- Clamps the outer rings of a spindle's front bearing pair in their steel housing. Datum: the rear face of the pair, z rearwards, in mm.
- Housing: internal thread M50 x 1 from z 1.5 to 7; the bearing seat in front of it is 47 across.
- Bearing: at z 0 the outer ring's face runs from 42 to 47 across. The cage and inner ring within it turn and must not be touched.
- Shaft: a 29 mm shoulder turns inside from z 0 to 8.
- Assembly: the finished rotor, 29.5 across, is already on the shaft, so the part goes on over it and is tightened around it.
- Thrust: 150 N rearwards, at up to 12,000 rpm.
- The motor's end turns begin at z 17.
- 2,000 a year.

A threaded ring fits this place, because the rotor blocks any screw or spanner on the axis. It is turned from C45, and its clamping face is ground so that it presses evenly on the bearing.

The bore is 29.8 mm, which passes the 29.5 mm rotor with 0.15 mm all round. A 46.5 mm boss, 1 mm high, reaches past the thread's relief to the outer ring. Inside 42 mm the face is cut back by 0.7 mm, clear of the cage and inner ring.

The ring is 7 mm long and ends flush with the housing, 10 mm short of the end turns. The thrust is small for an M50 thread, so the housing's thread sets the length, not strength. Two 3 mm holes on a 39 mm circle take a pin spanner, whose pins pass more than 3 mm outside the rotor.

The part in FreeCAD (millimetres):

```python
"""Retainer."""

import FreeCAD as App
import Part
from FreeCAD import Vector

FRONT_OD = 47
SPIGOT_L = 7
RETAINER_D = 50
RETAINER_BORE = 29.8
PIN_D = 3
PIN_DEEP = 3
RETAINER_PINS = 39


def section(points):
    """Half the section of a round piece, from (diameter, z)."""
    corners = [Vector(d / 2, 0, z) for d, z in points]
    return Part.Face(Part.makePolygon(corners + corners[:1]))


def drilled(d, depth):
    """A blind hole with the drill's point, from z = 0 down."""
    profile = section([(0, 0), (d, 0), (d, -depth), (0, -depth - 0.18 * d)])
    return profile.revolve(Vector(0, 0, 0), Vector(0, 0, 1), 360)


RETAINER_OUT = [(FRONT_OD - 0.5, 0), (FRONT_OD - 0.5, 1), (RETAINER_D - 1.5, 1), (RETAINER_D, 1.8), (RETAINER_D, SPIGOT_L - 0.8), (RETAINER_D - 1.5, SPIGOT_L)]
RETAINER_IN = [(FRONT_OD - 5, 0), (FRONT_OD - 6.4, 0.7), (RETAINER_BORE, 0.7), (RETAINER_BORE, SPIGOT_L)]

ring = section(RETAINER_OUT + RETAINER_IN[::-1]).revolve(Vector(0, 0, 0), Vector(0, 0, 1), 360)
for x in (RETAINER_PINS / 2, -RETAINER_PINS / 2):
    ring = ring.cut(drilled(PIN_D, PIN_DEEP).translated(Vector(x, 0, SPIGOT_L)))

result = ring
Part.show(result)
```
